At the end of its stroke, a gripper jaw runs against a small stop on the end of the head's middle rail. It lies in a shallow recess there. Datum: the middle of the recess's floor; y across, z up, x outward; mm.

- The rail is 10.5 wide, but only 4.8 wide between z -5 and 5, where the racks run beside it.
- A rack's solid metal begins at y 3.78 and is 9.3 high. It arrives from inside and pushes the stop outward, off the rail, with up to 150 N on one side.
- The jaws' bodies slide past from y 5.3 outward.
- Room: the recess, 8.65 wide, 17.15 high and 1 deep, with R1.08 corners, screw heads included.
- Two M2 threads in the rail, at z ±6.
- There is one stop at each end of the rail: 3,000 a year.

The push comes from behind and to one side, so the stop is a lever held at its middle by the screws. At 8.5 mm wide it covers 0.47 mm of the rack's solid metal and stays 1 mm clear of the jaw bodies. The push acts about 4 mm from the screw line: 600 N mm on a section of 9.8 x 1 mm, or about 370 MPa. Mild steel would bend, so I use hardened spring steel strip, 1 mm thick.

Laser cutting suits a flat plate in hard strip. The two holes are then drilled and countersunk in a jig, 12 mm apart, with 3.6 mm mouths that let small-head screws lie within the plate. Tipping puts about 145 N on each screw, 70 MPa in an M2. The plate is 17 mm high, so it rests on the full-width rail above and below the grooves. Corners are R1 and the outer edge is rounded by 0.2 mm.

The part in FreeCAD (millimetres):

```python
"""End plate. Hardened strip; it overhangs the rail's grooves and stops both racks.

Drawn flat: z = 0 is the face on the rail, and x, y, z here are the brief's y, z, x.
"""

import FreeCAD as App
import Part
from FreeCAD import Vector

FINE_EDGE = 0.2
PLATE_W = 8.5
PLATE_H = 17
PLATE_T = 1
PLATE_R = 1
PLATE_SCREW_GAP = 12
PLATE_SINK_D = 3.6
PLATE_HOLE = 2.3


def sunk(shape, top, d, depth, lead=0.0):
    """A flat-bottomed hole under the point top, with a lead-in."""
    shape = shape.cut(Part.makeCylinder(d / 2, depth, top - Vector(0, 0, depth)))
    if lead:
        shape = shape.cut(Part.makeCone(d / 2, d / 2 + lead, lead, top - Vector(0, 0, lead)))
    return shape


plate = Part.makeBox(PLATE_W, PLATE_H, PLATE_T, Vector(-PLATE_W / 2, -PLATE_H / 2, 0))
corners = [e for e in plate.Edges if abs(e.CenterOfMass.z - PLATE_T / 2) < 1e-4]
plate = plate.makeFillet(PLATE_R, corners)
rim = [e for e in plate.Edges if abs(e.CenterOfMass.z - PLATE_T) < 1e-4]
plate = plate.makeFillet(FINE_EDGE, rim)
for y in (-PLATE_SCREW_GAP / 2, PLATE_SCREW_GAP / 2):
    plate = sunk(plate, Vector(0, y, PLATE_T), PLATE_HOLE, PLATE_T, (PLATE_SINK_D - PLATE_HOLE) / 2)

result = plate
Part.show(result)
```
